A cleaning robot walks over upright glass at any heading, so the water in its flat tank may lie along any side wall. This part must gather it from there and pass it to a wick.

Datum: one corner of the tank's floor.
- Floor corners in mm: (0, 0), (13.3, 0), (26.6, 13.3), (26.6, 52.6), (17.8, 73), (0, 73). Upright corners are rounded by about 4 mm, and floor meets wall in a 0.8 mm radius.
- Three pegs, 3.4 mm across and 3.5 mm high, at (9.6, 66), (21.6, 26) and (5.6, 9).
- The wick, 7 mm across, lies in a trough. It starts at (9.5, 21.7) and runs square to the slanted wall between (13.3, 0) and (26.6, 13.3). Its top stands 0.7 mm above the floor.
- Always wet; must take up water readily.
- The tank should lose little of its 44 ml.
- Needed: 50,000 a year.

Only something that reaches every wall will touch the last of the water at every heading, so the mat covers the whole floor. Its edge stays about 0.8 mm off the walls, which keeps it flat beside the radius at their foot.

Felt of wettable polyester draws water along its fibres and doesn't rot. It is cut from sheet on a steel-rule die, which suits a flat outline with three holes.

At 2 mm the mat is soft enough to bend over the wick, which stands 0.7 mm above the floor. That presses the two together, so water can cross from one to the other. Its bulk is about 3 ml, part of which still holds water.

The holes are 3.2 mm for pegs of 3.4 mm. The felt grips them, and the mat stays down without glue, which could block the fibres.

CAD program (build123d, mm):

```python
"""Wick mat. Covers the tank's floor, so that it dips into the water at any heading on the pane, and lies on the wick.

The brief's datum, the corner of the tank's floor, lies at (12.4, -116, 0) here; the axes point the same way."""

from build123d import *

THIN = 1.8  # wall of the inner mouldings
TANK_OUTLINE = [(10.4, -41), (10.4, -118), (26.5, -118), (41, -103.5), (41, -63), (31.5, -41)]
MAT_T, MAT_PEGS, MAT_HOLE = 2, [(22, -50), (34, -90), (18, -107)], 3.2


def slab(outline, z0, z1):
    """A straight extrusion of an outline between two heights."""
    return Compound([Solid.extrude(face, (0, 0, z1 - z0)).moved(Pos(Z=z0)) for face in outline.faces()])


def pins(spots, d, z0, z1):
    """Plain cylinders, for holes."""
    return [Solid.make_cylinder(d / 2, abs(z1 - z0), Plane((x, y, min(z0, z1)))) for x, y in spots]


def rounded(corners, radius, grow=0):
    with BuildSketch() as outline:
        Polygon(*corners, align=None)
        fillet(outline.vertices(), radius)
        if grow:
            offset(amount=grow)
    return outline.sketch


def tank_outline(grow=0):
    return rounded(TANK_OUTLINE, 6, grow)


with BuildPart() as mat:
    add(slab(tank_outline(-THIN - 1), 0, MAT_T))
    add(pins(MAT_PEGS, MAT_HOLE, 0, MAT_T), mode=Mode.SUBTRACT)

result = mat.part
```
